The printed skin of a server's backup battery: it carries the ratings and warnings and hides the joint between the case halves.

- The case body is 36.9 mm wide and 13.8 mm high, with long edges rounded to 2 mm.
- At each end a square band stands 0.3 mm above the body. The bands are 77 mm apart, and the pack slides into its holder on them, so the label must stay below them.
- A serial sticker 0.1 mm thick goes on top of the label and must stay below the bands too.
- A groove 0.1 mm wide runs along both long sides at mid-height and must be covered.
- The underside needs no print at its middle.
- Server air, 10 to 45 °C; one to three years of service.
- 200,000 a year.

Print on four sides and a covered joint call for one film wrapped round the body. It is self-adhesive PET, 0.1 mm thick, printed flat, die-cut and rolled on cold. The 2 mm edges are twenty times its thickness, an easy bend.

The label lies 0.2 mm below the bands. With the 0.1 mm sticker on it, 0.1 mm is still left, so neither rubs in the holder.

It is 76.5 mm long, which leaves 0.25 mm to each band for placing. Laid flat it measures about 97 mm the other way. Its ends stop 1 mm apart in the middle of the underside, so scatter in cutting and wrapping doesn't make them overlap. The long sides, where the groove runs, are covered without a break.

CAD program (FreeCAD, mm):

```python
"""Wrap label."""

import FreeCAD as App
import Part
from FreeCAD import Vector

WIDTH = 37.5
HEIGHT = 14.4
PROUD = 0.3
EDGE_R = 2
LABEL_L, LABEL_T = 76.5, 0.1
LABEL_GAP = 1  # between its ends on the underside
BODY_W, BODY_H = WIDTH - 2 * PROUD, HEIGHT - 2 * PROUD


def rounded_bar(width, height, radius):
    bar = Part.makeBox(
        LABEL_L, width, height,
        Vector(-LABEL_L / 2, -width / 2, (BODY_H - height) / 2),
    )
    long_edges = [e for e in bar.Edges if e.BoundBox.XLength > LABEL_L / 2]
    return bar.makeFillet(radius, long_edges)


inside = rounded_bar(BODY_W, BODY_H, EDGE_R)

gap = Part.makeBox(
    LABEL_L, LABEL_GAP, 4 * LABEL_T,
    Vector(-LABEL_L / 2, -LABEL_GAP / 2, -2 * LABEL_T),
)

label = (
    rounded_bar(BODY_W + 2 * LABEL_T, BODY_H + 2 * LABEL_T, EDGE_R + LABEL_T)
    .cut(inside)
    .cut(gap)
)

result = label
Part.show(result)
```
